- Carries the two rollers through which a jib crane's boom leans on its mast.
- Datum: slewing axis, x along the boom; heights from the boom frame's foot.
- Frame foot: a 76.2 mm square tube centred at x = 230, ending at height 0; this part lies below it.
- Mast: a 323.85 mm pipe. Levelling can bring the frame 1.5 mm nearer to it.
- Two adjusting bushes, 29.94 mm in diameter, turn on vertical axes at x = 174.7, y = ±64.6. Their journals are 16 mm long, and a 2 mm guard lies between their flange and this part.
- A nut and a 44.5 mm washer on top clamp each set; the journal must not reach the washer.
- Load: 5.1 kN on each bush, away from the mast, about 29 mm below this part's middle.
- Indoor use, 800 a year.

Everything here lies in one plane, so a flat plate does the job: S235, laser cut, welded under the frame's foot. At 15 mm thick it makes a 17 mm stack with the guard, 1 mm more than the journal, so the nut clamps the plate and not the bush.

The mast side is cut to a 164.9 mm radius. That is 3 mm clear of the pipe, and half of it remains when levelling brings the frame in. Only 6.4 mm of steel is left between each hole and this cut, but the rollers push the other way, where there are nearly 19 mm.

The holes are drilled and reamed to 30 mm, since the bushes must turn in them without slop. The plate is 200 mm wide at the rollers, narrows to 100 mm under the tube and has 6 mm corners.

The part in CadQuery (millimetres):

```python
"""Roller bracket; z counts from its underside, 15 mm below the frame's foot."""

import math

import cadquery as cq

IN = 25.4
MAST_D = 12.75 * IN
ROLLER_D = 2 * IN
ROLLER_ANGLE = 21
ECCENTRIC, ECCENTRIC_SET = 2.5, 65  # throw, and angle from dead centre at which the boom is level; the tip can be set from -4.5 to +11.5
BUSH_HOLE = 30
BRACKET_T, BRACKET_FRONT, BRACKET_BACK = 15, 150, 245
BRACKET_KNEE, BRACKET_W, BRACKET_BACK_W, BRACKET_R, MAST_GAP = 185, 200, 100, 6, 3
ROLLER_ORBIT = (MAST_D + ROLLER_D) / 2

roller_angle = math.radians(ROLLER_ANGLE)
eccentric_angle = math.radians(ROLLER_ANGLE + ECCENTRIC_SET)
follower_x = ROLLER_ORBIT * math.cos(roller_angle) - ECCENTRIC * math.cos(eccentric_angle)
follower_y = ROLLER_ORBIT * math.sin(roller_angle) - ECCENTRIC * math.sin(eccentric_angle)
FOLLOWER_HOLES = [(follower_x, side * follower_y) for side in (-1, 1)]

mast_r = MAST_D / 2 + MAST_GAP
mast_y = math.sqrt(mast_r**2 - BRACKET_FRONT**2)  # where the mast clearance meets the front edge

bracket = (
    cq.Workplane("XY")
    .moveTo(BRACKET_FRONT, -mast_y)
    .lineTo(BRACKET_FRONT, -BRACKET_W / 2)
    .lineTo(BRACKET_KNEE, -BRACKET_W / 2)
    .lineTo(BRACKET_BACK, -BRACKET_BACK_W / 2)
    .lineTo(BRACKET_BACK, BRACKET_BACK_W / 2)
    .lineTo(BRACKET_KNEE, BRACKET_W / 2)
    .lineTo(BRACKET_FRONT, BRACKET_W / 2)
    .lineTo(BRACKET_FRONT, mast_y)
    .threePointArc((mast_r, 0), (BRACKET_FRONT, -mast_y))
    .close()
    .extrude(BRACKET_T)
    .edges("|Z")
    .fillet(BRACKET_R)
    .faces(">Z")
    .workplane(origin=(0, 0, 0))
    .pushPoints(FOLLOWER_HOLES)
    .hole(BUSH_HOLE)
)

result = bracket
```
